The rear end of a fixed magnet rod needs support that lets it lengthen and find its own line. This sleeve gives that support. Lengths are measured from the rear plate's flat inner face, where the sleeve stands.

- Rod: 28 mm across, 500 mm long, stainless, ending 19.2 mm from the plate with a 1 mm chamfer. It warms by up to 70 K.
- Rubber ring between rod and sleeve: 34 mm outside, 27 mm inside, 5 mm long when free.
- Plate: an M10 screw stands 15 mm out of a 12 mm hole, so the sleeve can be shifted before it is tightened.
- A moving seal housing comes to within 31 mm of the plate.
- Load: half the rod's weight, about 11 N, and no thrust.
- Surroundings: chips and splashes.
- Quantity: 150 a year.

The load is slight, so anodised 6061 is strong enough, and every feature is round and can be turned.

The sleeve is 28 mm long, which leaves 3 mm to the seal housing. Its 31 mm bore gives the rod 1.5 mm a side, so only rubber touches it. The bore is 12 mm deep and leaves 3.2 mm behind the rod. Warming takes up 500 × 17 × 10⁻⁶ × 70 = 0.6 mm of that.

The ring lies in a 34 mm groove. The rod squeezes its 3.5 mm wall by 0.5 mm, or 14 %. The groove is 7 mm wide for the 5 mm ring, so the rubber has room to bulge. With the ring in the groove's middle, it bears on the rod's full diameter, just ahead of the chamfer.

The remaining 16 mm is tapped M10 right through. The screw ends 1 mm short of the bore's floor and cannot touch the rod. An outside diameter of 40 mm leaves 3 mm of wall round the groove.

The part in build123d (millimetres):

```python
"""Floating sleeve. z runs from its mouth to the rear plate, whose inner face lies at z = 28."""

from build123d import *

EDGE = 0.5  # chamfer on the outer edges and the bore
MOUTH = 0.3  # chamfer on the tapped hole
ROD_THREAD = 10
SLEEVE_D, SLEEVE_LENGTH = 40, 28
SLEEVE_ROOM_D, SLEEVE_ROOM_DEPTH, SLEEVE_GROOVE_D, SLEEVE_GROOVE_Z = 31, 12, 34, (1.5, 8.5)
ON_Z = (Align.CENTER, Align.CENTER, Align.MIN)


def turned(points):
    """A solid of revolution about z, from (diameter, z) points."""
    with BuildSketch(Plane.XZ) as section:
        Polygon(*[(d / 2, z) for d, z in points], align=None)
    revolve(section.sketch, Axis.Z)


def ring_section(d, bore, length, outer=0.0, inner=0.0):
    """(diameter, z) points of a ring with chamfered edges."""
    outside = [(d - 2 * outer, 0), (d, outer), (d, length - outer), (d - 2 * outer, length)] if outer else [(d, 0), (d, length)]
    inside = [(bore + 2 * inner, length), (bore, length - inner), (bore, inner), (bore + 2 * inner, 0)] if inner else [(bore, length), (bore, 0)]
    return outside + inside


def sleeve_section():
    """(diameter, z) points from the mouth, outside first."""
    return ring_section(SLEEVE_D, 0, SLEEVE_LENGTH, EDGE)[:4] + [
        (ROD_THREAD + 2 * MOUTH, SLEEVE_LENGTH), (ROD_THREAD, SLEEVE_LENGTH - MOUTH), (ROD_THREAD, SLEEVE_ROOM_DEPTH), (SLEEVE_ROOM_D, SLEEVE_ROOM_DEPTH),
        (SLEEVE_ROOM_D, EDGE), (SLEEVE_ROOM_D + 2 * EDGE, 0)]


with BuildPart() as sleeve:
    turned(sleeve_section())
    with Locations((0, 0, SLEEVE_GROOVE_Z[0])):
        Cylinder(SLEEVE_GROOVE_D / 2, SLEEVE_GROOVE_Z[1] - SLEEVE_GROOVE_Z[0], align=ON_Z, mode=Mode.SUBTRACT)

result = sleeve.part
```
